This is the face to which a drone's users fix their cameras and loads.

Requirements, from the body's vertical axis:
- Hangs on four M4 studs at x ±84, y ±64 mm, with 9 mm washers and nuts below, against two flat-bottomed leg brackets.
- Flat and at least 200 mm across. Users drill their own holes in it, anywhere.
- Payload 12 kg. The rotors can pull the loaded craft up at 2 g, so 240 N.
- Outdoors, in rain and on wet grass.
- Covers three screw heads in the belly, 38 mm from the axis.
- As light as the load allows.
- 300 a year.

Nothing but four studs holds the board, and its users will weaken it with holes that I can't foresee. So it needs strength in reserve without thickness.

Taken as a strip on supports 168 mm apart, 240 N in the middle gives 240 x 168 / 4 = 10,080 N mm. At 226 mm wide and 1.52 mm thick, that is 10,080 / 87 mm³ = 116 MPa. Soft sheet alloy would have little left once it is drilled. 7075-T6 yields at about four times this stress, so I use that.

The disc is 226 mm across. The studs lie on radius 105.6 mm, so their washers stay 2.9 mm inside the rim. The four 4.5 mm holes are the only ones, and the middle stays whole for the user.

It is laser-cut flat and anodised black against the wet.

The model, in FreeCAD:

```python
"""Bottom board. The payload face; the user drills it for his gimbal."""

import FreeCAD as App
import Part
from FreeCAD import Vector

POST_AT = (84, 64)
BOTTOM_BOARD_D = 226
BOTTOM_T = 1.52
M4_HOLE = 4.5
CORNERS = [(1, 1), (-1, 1), (-1, -1), (1, -1)]
POSTS = [(sx * POST_AT[0], sy * POST_AT[1]) for sx, sy in CORNERS]

board = Part.makeCylinder(BOTTOM_BOARD_D / 2, BOTTOM_T)
holes = [Part.makeCylinder(M4_HOLE / 2, BOTTOM_T + 2, Vector(x, y, -1)) for x, y in POSTS]
board = board.cut(holes)

result = board
Part.show(result)
```
